Upper plate of a three-arm drone frame; 2,000 a year, kept light. Datum: hub centre, x toward the tail, mm.

Below it, 15 mm square arms are clamped by M3 bolts, 600 N each: front arms at (−42.75, ±74.05), heading ±118°; tail arm at (60.5, 0) and (85.5, 0). M3 lock screws pass at (−37, ±43.7). Each arm lifts 13 N, 235 beyond its outer bolt.

Four upright leg sheets, 2.4 thick, centred on x −19.6 and 7.8, key in over |y| 45 to 61. M3 posts stand at (−53.5, ±37) and (22.5, ±37). A 2 mm key must reach screws at (−33, ±29).

On top: a flight controller on a 30.5 square, or a 45 square turned 45°; a battery lead through the hub; and 2 mm canopy tabs, 12 long at (−206, ±17.5), ±9°; 14 at (−119, ±30.5), ±7°; 6 at (80, ±38), ±30°; 7 at (−181, 0).

The plate must join points from x = −206 to the tail bolts, stay light and not conduct under a circuit board. Glass-epoxy sheet, FR4 of 2.4 mm, does this, and it can be drilled and routed with no tooling at 2,000 a year.

The outline is 376 × 206 mm: a tapering nose for the canopy, a wing over each front pivot and a narrow tail along the tail arm. Windows take out the sheet between these paths, and a 31 mm hole at the hub passes the battery lead.

The controller gets four 3.2 mm holes for the small square. For the turned one, four radial slots take screws from 27.6 to 34.4 mm out, and that pattern needs 31.8. The leg slots are 2.7 × 16.3 mm, with round reliefs so that square tabs seat fully. Canopy slots are 2.2 mm wide. Two further 3.2 mm holes let the key through.

The model, in CadQuery:

```python
"""Main plate, drawn upside down: z = 0 is its top face in flight, and the arms lie on the +z side."""

import math
import cadquery as cq

THREAD = 3
SCREW_HOLE = 3.2
BOLT_HEAD_H = 3
WASHER_FREE, WASHER_PRESSED = 0.85, 0.1  # pressed so far, it clamps with 600 N
TUBE = 15
ARM_HEEL = 34
TAIL_BOLT_PITCH = 25
PIVOT_RADIUS, PIVOT_ANGLE = 85.5, 120
OPEN_ANGLE = 118  # front arm to tail arm, in flight
LOCK_ALONG = 29.5  # the lock screw stands in the way of the heel's front side
LOCK_PLAY, STOP_PLAY = 0.15, 0.05
STOP_FLAT = 1.5  # along the heel's rear corner, which lies flat on the front leg plate
SHEET = 2.4  # stock glass-epoxy sheet
WASHER_H = WASHER_FREE - WASHER_PRESSED
MAIN_Z = BOLT_HEAD_H + WASHER_H
ARM_Z = MAIN_Z + SHEET
TAB_PLAY = 0.3  # of a leg's tongue in its slot, both ways
CORNER = 1.3  # sharp window corners keep the router's radius
SPACER_LENGTH = 25
DECK_POST_X, DECK_POST_Y = (-53.5, 22.5), 37
TRAY_POST_X, TRAY_POST_Y = (-33, 70), 29
WING = [(-76, 79, 90), (-69, 103, 2), (-52, 103, 3), (-29, 82, 55)]
MAIN_OUTLINE = [(-223, 15, 9), (-201, 29, 60), (-146, 42.5, 400), (-96, 49, 14), *WING, (30, 72, 250), (153, 6.5, 5)]
MAIN_WINDOWS = {
    "first nose bay": [(-213.5, 3, 2), (-213.5, 13, 2), (-174, 19, 9), (-167, 8, 6), (-166, 3, 2)],
    "second nose bay": [(-161, 1.8, 3), (-164, 11, 14), (-169, 19.5, 3), (-131, 25.5, 10), (-122.5, 12, 14), (-122.5, 1.8, 2)],
    "third nose bay": [(-119, 1.8, 2), (-119, 13, 14), (-124, 24.5, 2), (-76, 29, 5), (-73, 1.8, 3)],
    "front nose rim": [(-206, 23, 1), (-157, 30.5, 2), (-149, 38.2, CORNER), (-184, 30.5, 120)],
    "rear nose rim": [(-151, 31.5, CORNER), (-143.5, 39, 3), (-99, 44, 2), (-102, 37, 2)],
    "shoulder": [(-95, 35, 2), (-76, 36, 30), (-62, 44, 8), (-57, 58, 5), (-66, 66, 4), (-79, 59, 12)],
    "hip": [(-12, 53, 3), (-12, 62, 3), (-1, 62, 3), (-1, 53, 3)],
    "flank": [(18.5, 68, 3), (18.5, 52, 3), (29, 45, 8), (32, 24, 4), (56, 35, 20), (74, 45.5, 2.5), (44, 59.5, 200)],
    "tail": [(69, 26, 2.5), (88, 38, 7), (133, 13, 2), (133, 5, 2), (92, 5, 4)],
}
CROSS_WINDOW_X, CROSS_WINDOW = -54, (56, 20)
HUB_HOLE = 31
BOARD_SQUARE = 30.5  # flight controller, 30.5 mm pattern
BOARD_SLOT_RADIUS, BOARD_SLOT = 31, 10  # flight controller, 45 mm pattern turned by 45 degrees
CANOPY_SLOTS = [(-206, 17.5, 9, 14), (-119, 30.5, 7, 16), (80, 38, 30, 8)]  # x, y, angle, length
SPINE_SLOT_X, SPINE_SLOT = -181, 9
RIB_SLOT = 2.2  # width of the canopy and spine slots
TAB_IN = 45
TAB_OUT = 61
RELIEF = 2  # diameter, at the corners of the leg slots
SIDES = (1, -1)


def both_sides(points):
    return [(x, side * y) for side in SIDES for x, y in points]


def arm_place(side):
    """Pivot and heading of an arm: side 1 is the far one, -1 the near one, which is rolled over, 0 the tail."""
    heading = (180 if side < 0 else 0, 0, side * (OPEN_ANGLE - PIVOT_ANGLE))
    return cq.Location((0, 0, 0), (0, 0, side * PIVOT_ANGLE)) * cq.Location((PIVOT_RADIUS, 0, ARM_Z + TUBE / 2), heading)


def on_arm(side, along, across=0):
    x, y, _ = (arm_place(side) * cq.Location((along, across, 0))).toTuple()[0]
    return x, y


STOP_FACE = [(STOP_FLAT - ARM_HEEL, -TUBE / 2), (-ARM_HEEL, STOP_FLAT * math.tan(math.radians(OPEN_ANGLE - 90)) - TUBE / 2)]
PIVOTS = [on_arm(side, 0) for side in SIDES]
TAIL_BOLTS = [on_arm(0, 0), on_arm(0, -TAIL_BOLT_PITCH)]
LOCKS = [on_arm(side, -LOCK_ALONG, (TUBE + THREAD) / 2 + LOCK_PLAY) for side in SIDES]
ARM_BOLTS = PIVOTS + TAIL_BOLTS
LEG_FRONT = round(on_arm(1, *STOP_FACE[0])[0] + STOP_PLAY, 1)  # the front leg plate stops the open arm's heel
LEG_X = LEG_FRONT + SHEET + SPACER_LENGTH / 2
LEG_PLATE_X = [LEG_X - (SPACER_LENGTH + SHEET) / 2, LEG_X + (SPACER_LENGTH + SHEET) / 2]
DECK_POSTS = both_sides([(x, DECK_POST_Y) for x in DECK_POST_X])
KEY_HOLES = both_sides([(TRAY_POST_X[0], TRAY_POST_Y)])  # a hex key reaches the front tray posts' screws
BOARD_HOLES = both_sides([(side * BOARD_SQUARE / 2, BOARD_SQUARE / 2) for side in SIDES])


def rounded(corners):
    """A polygon with its own radius at each corner."""
    wire = cq.Wire.makePolygon([cq.Vector(x, y, 0) for x, y, _ in corners], close=True)
    for x, y, radius in corners:
        corner = min(wire.Vertices(), key=lambda v: math.hypot(v.X - x, v.Y - y))
        wire = wire.fillet2D(radius, [corner])
    return wire


def mirrored(corners):
    return [(x, -y, radius) for x, y, radius in reversed(corners)]


def oval(length, width):
    """A four-centre oval, longer along x."""
    a, b = length / 2, width / 2
    diagonal = math.hypot(a, b)
    end = diagonal * (diagonal - a + b) / (2 * a)
    flank = diagonal * (diagonal + a - b) / (2 * b)
    reach = end / (flank - end)
    x, y = (a - end) * (1 + reach), (flank - b) * reach
    return (
        cq.Workplane()
        .moveTo(x, -y)
        .threePointArc((a, 0), (x, y))
        .threePointArc((0, b), (-x, y))
        .threePointArc((-a, 0), (-x, -y))
        .threePointArc((0, -b), (x, -y))
        .close()
        .val()
    )


def leg_slots(inner, outer):
    """Four slots with relieved corners, for tongues that reach from inner to outer."""
    width, length = SHEET + TAB_PLAY, outer - inner + TAB_PLAY
    x, y, r = width / 2, length / 2, RELIEF / 2
    slot = (
        cq.Workplane()
        .moveTo(-x, y)
        .lineTo(x, y)
        .threePointArc((x + r, y - r), (x, y - RELIEF))
        .lineTo(x, RELIEF - y)
        .threePointArc((x + r, r - y), (x, -y))
        .lineTo(-x, -y)
        .threePointArc((-x - r, r - y), (-x, RELIEF - y))
        .lineTo(-x, y - RELIEF)
        .threePointArc((-x - r, y - r), (-x, y))
        .close()
        .val()
    )
    places = both_sides([(leg_x, (inner + outer) / 2) for leg_x in LEG_PLATE_X])
    return [slot.translate(cq.Vector(px, py, 0)) for px, py in places]


windows = [rounded(corners) for window in MAIN_WINDOWS.values() for corners in (window, mirrored(window))]
cross_window = oval(*CROSS_WINDOW).moved(cq.Location((CROSS_WINDOW_X, 0, 0), (0, 0, 90)))

plate = (
    cq.Workplane()
    .newObject([rounded(MAIN_OUTLINE + mirrored(MAIN_OUTLINE))])
    .toPending()
    .extrude(SHEET)
)
plate = plate.newObject(windows).toPending().cutBlind(SHEET)
plate = plate.newObject([cross_window]).toPending().cutBlind(SHEET)
plate = plate.moveTo(0, 0).circle(HUB_HOLE / 2).cutBlind(SHEET)
plate = plate.polarArray(BOARD_SLOT_RADIUS, 0, 360, 4).slot2D(BOARD_SLOT, SCREW_HOLE).cutBlind(SHEET)
for x, y, angle, length in CANOPY_SLOTS:
    for side in SIDES:
        plate = plate.moveTo(x, side * y).slot2D(length, RIB_SLOT, side * angle).cutBlind(SHEET)
plate = plate.moveTo(SPINE_SLOT_X, 0).slot2D(SPINE_SLOT, RIB_SLOT).cutBlind(SHEET)
plate = plate.newObject(leg_slots(TAB_IN, TAB_OUT)).toPending().cutBlind(SHEET)
plate = (
    plate.pushPoints(ARM_BOLTS + LOCKS + DECK_POSTS + BOARD_HOLES + KEY_HOLES)
    .circle(SCREW_HOLE / 2)
    .cutBlind(SHEET)
)

result = plate
```
